- Carries a cable servo's drum, gears and motor on an airframe bracket. 800 a year.
- Datum: middle of the front face, x across (to the left, seen from the front), y up, z to the rear; the bracket lies behind.
- Bracket: 95 mm round opening; 5 mm bolt holes at (±40.3, ±38.1).
- Bearing hub: 27.97 mm spigot at (0, 14.8), flange behind, three M3 threads on a 38 mm circle at 30°, 150° and 270°.
- Four guard posts in front, on a 56.8 mm circle about the hub at 0°, 90°, 180° and 270°; their 4-40 screws reach 3.3 mm past the front face.
- Motor carrier's pivot bush, 9 mm, at (−34.48, 5.35). The gear centre distance depends on it and on the carrier's stop screw, which meets the standoff at (35, −3) and is set at assembly.
- Three standoffs behind, with 6.97 mm feet 1.2 mm long and M3 threads, at (35, −3), (−7.6, −34.5) and (−33, 20).
- The drum's rim turns 1 mm in front, over the hub's screws.
- Load: 214 N downward, 27 mm in front; 5 N m about the hub.

Hub seat, pivot bore and stop screw together fix how the gears mesh. The screw takes up small errors, but the spacing of the two bores still matters more than the outline. I laser-cut a 95.2 mm square from 3.2 mm 6061-T6 and make the seats and screw holes in one set-up on the mill, from behind. Then I turn the plate over for the countersinks. The square reaches past the round opening at its corners, where the bolts clamp it.

The cable's moment is about 6 N m. The hub is 23.3 mm from the upper bolts and 52.9 mm from the lower ones, so up to 4.2 N m goes to the lower side. Across the hub bore and two post holes, 61 mm of width remains, and the stress is about 40 MPa. The thickness also gives the 4-40 threads five turns.

All M3 holes are countersunk from the front; at the hub they must be, because the drum's rim passes 1 mm away. Each standoff foot has a 7 mm seat, 1 mm deep, which places it and takes its end on the floor. After tumbling, the plate is anodised.

CAD program (CadQuery, mm):

```python
"""Base plate."""

import math
import cadquery as cq

PLATE, PLATE_T, PLATE_CORNER = 95.2, 3.2, 4.8
BOLT_PITCH_X, BOLT_PITCH_Y, BOLT_HOLE = 80.6, 76.2, 5  # mounting face, for AN3 bolts (10-32)
BOLTS = [(sx * BOLT_PITCH_X / 2, sy * BOLT_PITCH_Y / 2) for sy in (1, -1) for sx in (-1, 1)]
AXIS = (0, 14.8)  # the output axis stands above the middle of the plate
M3_CLEAR = 3.4
M3_SINK = 6.9
POST_CIRCLE = 56.8
GUARD_SCREW_D = 2.85
HUB_D = 28
HUB_SCREW_CIRCLE = 38
MODULE = 0.5
GEAR_TEETH = 106
PINION_TEETH = 25
CENTRES = MODULE * (GEAR_TEETH + PINION_TEETH) / 2
MOTOR_ANGLE = 237.5  # direction from the output axis to the motor


def polar(centre, radius, angle):
    return (centre[0] + radius * math.cos(math.radians(angle)), centre[1] + radius * math.sin(math.radians(angle)))


def bearing_to(start, end):
    return math.degrees(math.atan2(end[1] - start[1], end[0] - start[0]))


def swung(point, centre, angle):
    return polar(centre, math.dist(point, centre), bearing_to(centre, point) + angle)


MOTOR = polar(AXIS, CENTRES, MOTOR_ANGLE)
POSTS = [polar(AXIS, POST_CIRCLE / 2, 90 * k) for k in range(4)]
HUB_SCREWS = [polar(AXIS, HUB_SCREW_CIRCLE / 2, 120 * k + 30) for k in range(3)]
PIVOT_ARM, SWING = 24, 3.8
PIVOT = polar(polar(AXIS, MODULE * GEAR_TEETH / 2, MOTOR_ANGLE), PIVOT_ARM, MOTOR_ANGLE - 90)
PIVOT_BUSH_D = 9
STANDOFF_D = 10
FOOT_D = 7
FOOT_SEAT = 1
MESH_STOP = (35, -3)
SOLENOID = (14, 9.5)  # middle of the coil
PLUNGER_EYE = 34.5
LINK_L = 7.5
LINK_LEAN = 7
EYE = (SOLENOID[0], SOLENOID[1] - PLUNGER_EYE)
LINK_PIN = polar(EYE, LINK_L, LINK_LEAN - 90)
ARM_WAY = bearing_to(MOTOR, LINK_PIN)
ARM_W = 11
ARM_REST = 21
RELEASE_STOP = swung(polar(polar(MOTOR, ARM_REST, ARM_WAY), (ARM_W + STANDOFF_D) / 2, ARM_WAY - 90), PIVOT, -SWING)
STANDOFFS = [MESH_STOP, RELEASE_STOP, (-33, 20)]  # the first is the steel stop post

plate = (
    cq.Workplane("XY")
    .box(PLATE, PLATE, PLATE_T, centered=(True, True, False))
    .edges("|Z")
    .fillet(PLATE_CORNER)
    .faces(">Z")
    .workplane(origin=(0, 0, 0))
)
for d, places in ((BOLT_HOLE, BOLTS), (HUB_D, [AXIS]), (GUARD_SCREW_D, POSTS), (PIVOT_BUSH_D, [PIVOT])):
    plate = plate.pushPoints(places).hole(d)
plate = plate.pushPoints(STANDOFFS).circle(FOOT_D / 2).cutBlind(-FOOT_SEAT)

# the screws are sunk from below, where the workplane's y axis points the other way
result = (
    plate.faces("<Z")
    .workplane(origin=(0, 0, 0))
    .pushPoints([(x, -y) for x, y in HUB_SCREWS + STANDOFFS])
    .cskHole(M3_CLEAR, M3_SINK, 90)
)
```
